On each side of a walking toy, a leg slides to and fro on a fixed post. We need the part that keeps the leg off the body there. Distances run outward from the body's centre plane.

The side plate ends at 12 mm. The post is a cross of two 2.5 mm strips, 10 mm wide up to a step at 12.9 mm; beyond it the post tapers from 9.2 mm to 8.8 mm at 21.95 mm. The leg's inner face runs at 15.65 mm and needs about 0.25 mm of play. Its slot is 10.1 mm wide. A screw head, 4.4 mm across and 1.9 mm high, sits on the side plate 10.4 mm from the post's centre.

The leg presses sideways with about 1 N at most, dry, indoors. A child fits the part by hand. 40,000 a year.

From the post's step at 12.9 mm to the leg's play at 15.4 mm there are 2.5 mm to fill. That is one thickness of plywood, so a laser-cut ring does it without any further machining.

Its hole is a cross, 9.2 mm over the arms and 2.75 mm wide. It slides over the outer part of the post and stops at the 10 mm step, 0.9 mm clear of the side plate. The cross also keeps the ring from turning with the leg.

The outside is 16 mm across. That gives the leg about 3 mm of wood to run on at each side of its 10.1 mm slot and leaves 3.2 mm round the corners of the cross. A larger ring would soon touch the screw head, whose edge lies 8.2 mm from the post's centre.

The model, in CadQuery:

```python
"""Spacer ring. z = 0 is the middle of its thickness, 14.15 mm out from the body's centre plane."""

import cadquery as cq

PLY = 2.5
TAB_PLAY = 0.25
SLOT_W = PLY + TAB_PLAY
POST_SHANK_W = (9.2, 8.8)  # the post's width just beyond its step, and at the outer end of its taper
SPACER_D = 16


def cross(span):
    """The hole for the shoulder post."""
    return (
        cq.Workplane("XY")
        .box(span, SLOT_W, 2 * PLY)
        .union(cq.Workplane("XY").box(SLOT_W, span, 2 * PLY))
    )


diameter = SPACER_D
span = POST_SHANK_W[0]

result = (
    cq.Workplane("XY")
    .circle(diameter / 2)
    .extrude(PLY / 2, both=True)
    .cut(cross(span))
)
```
